Under each wing of a foam drone, a finned metal cover carries two motor controllers. Its screws would pull straight out of the foam, so something has to hold them.

All sizes are from the cover's centre, with z = 0 on its inner face. The cover is 80 × 56 mm and 1.5 mm thick, with four holes on 72 × 48 mm for 2.2 × 6.5 mm tapping screws. The foam pocket is 80.4 × 56.4 mm and 6 mm deep, and open at one short end. One long side opens into a spar's groove: only the edge of the wing's foam skin, from z = 0 to 1.5, bounds the pocket there. Beyond the 6 mm it narrows to 70 × 46 mm, and there the leads come in. The controllers fill x ±27, y ±22, and pass through into the narrow part.

Cover and contents weigh about 0.11 kg; allow 5 g, besides motor vibration. The cover can reach 70 °C. Crews may take it off several times a year. With two in each aircraft we need 100 a year.

The load is small, 0.11 × 9.81 × 5 = 5.4 N over four screws, but the threads must outlast repeated opening. Nylon takes a tapping screw well and bears the cover's 70 °C. At 100 a year sintering avoids a mould.

The frame fills the pocket's 6 mm depth and is glued to the two remaining walls, the skin's edge and the shoulder. It is 80 × 56 mm outside, with a wall of 3 mm. That leaves 74 × 50 mm open, so the controllers pass with 3 mm to spare at their long sides and 10 mm at their ends.

A 3 mm wall is too thin for the screws, so each corner grows a boss of 7 mm diameter round a 1.7 mm pilot hole. The bosses start at x 32.5, 5.5 mm beyond the controllers. After passing the cover a screw has 5 mm left, and so ends inside the 6 mm frame.

The part in FreeCAD (millimetres):

```python
"""Controller frame."""

import FreeCAD as App
import Part
from FreeCAD import Vector

SIDES = (1, -1)  # right, left
FRAME_T = 6
ESC_COVER = (80, 56)
ESC_COVER_HOLES = (72, 48)


def corners(pitches):
    return [(sx * pitches[0] / 2, sy * pitches[1] / 2) for sx in SIDES for sy in SIDES]


def rounded_plate(length, width, radius):
    box = Part.makeBox(length, width, FRAME_T, Vector(-length / 2, -width / 2, 0))
    uprights = [e for e in box.Edges if e.BoundBox.ZLength > FRAME_T / 2]
    return box.makeFillet(radius, uprights)


size = ESC_COVER
holes = ESC_COVER_HOLES

frame = rounded_plate(size[0], size[1], 3)
frame = frame.cut(rounded_plate(size[0] - 6, size[1] - 6, 2))

bosses = []
pilots = []
for x, y in corners(holes):
    boss = Part.makeCylinder(3.5, FRAME_T, Vector(x, y, 0))
    if x < 0:
        # keep the cylinder's seam inside the frame wall
        boss.rotate(Vector(x, y, 0), Vector(0, 0, 1), 180)
    bosses.append(boss)
    pilots.append(Part.makeCylinder(0.85, FRAME_T, Vector(x, y, 0)))  # pilots for 2.2 screws

frame = frame.multiFuse(bosses).removeSplitter()
frame = frame.cut(pilots)

result = frame
Part.show(result)
```
